A built-in fireplace has a black trim frame that hides the cut edge of the wall facing, and this part joins that frame to the steel jacket at the sides and bottom. The jacket's jambs are 866 mm apart and run 36 mm back from its front face; a ledge between them lies 106 mm above the floor. Each jamb has pilot holes for 4.8 mm screws, 10 mm behind the front face, at heights of 154 and 723 mm. The visible frame is a 3 mm plate with an 842 x 670 mm opening, whose back rests on a facing 13 to 25 mm thick, and a separate plate closes the top with its underside at 790 mm. A fixed sill stands 38 mm behind the jacket's front face. The part carries only the trim, gets warm, and is needed 600 times a year.

The facing's thickness isn't known until the wall is built, so the sleeve has to slide in and out between the jambs. One strip of 1.5 mm S235, laser-cut and folded into a U, makes both sides and the bottom with two bends and no corner joints. Its legs lie along the jambs and its bottom lies on the ledge. A sleeve 866 mm wide outside, the same as the gap between the jambs, has no clearance to slide and jams once paint and folding errors are added. This one is 864 mm wide, which leaves 1 mm at each side. The top plate slides in with it, so that plate's designer is asked to narrow it from 866 to 864 mm as well. Once the trim is in place, the screws draw legs and jambs together.

It is 49 mm deep. With a 15 mm facing it ends 34 mm behind the jacket's front, 4 mm short of the sill. Four slots, 41 x 5.3 mm, let the screws be tightened anywhere from an 11 mm facing, where the sleeve meets the sill, to one of 32 mm, where the slots end.

The legs stop at 790 mm, where the top plate lies on them. The sleeve is welded to the visible frame and painted afterwards, so that the paint covers the welds.

The model, in CadQuery:

```python
"""Trim sleeve."""

import cadquery as cq

HALF = 571
MOUTH_HALF = 433
SIDE_GAP = 1  # at each side, so that the sleeve slides between the jambs
RAIL_TOP = 106
CLEAR = 5.3
TRIM_Y = -18
TRIM_T = 3
SLEEVE_T = 1.5
SLEEVE_TOP = 790
SLEEVE_BACK = 34
SLEEVE_SLOTS = (154, 723)

width = 2 * (MOUTH_HALF - SIDE_GAP)
front = TRIM_Y + TRIM_T
depth = SLEEVE_BACK - front
height = SLEEVE_TOP - RAIL_TOP

cavity = (
    cq.Workplane("XY", origin=(0, front, RAIL_TOP + SLEEVE_T))
    .box(width - 2 * SLEEVE_T, depth, height - SLEEVE_T, centered=(True, False, False))
    .edges("|Y and <Z")
    .fillet(SLEEVE_T)
)

slots = (
    cq.Workplane("YZ")
    .pushPoints([((front + SLEEVE_BACK) / 2, z) for z in SLEEVE_SLOTS])
    .slot2D(41, CLEAR)
    .extrude(HALF, both=True)
)

sleeve = (
    cq.Workplane("XY", origin=(0, front, RAIL_TOP))
    .box(width, depth, height, centered=(True, False, False))
    .edges("|Y and <Z")
    .fillet(2 * SLEEVE_T)
    .cut(cavity)
    .cut(slots)
)

result = sleeve
```
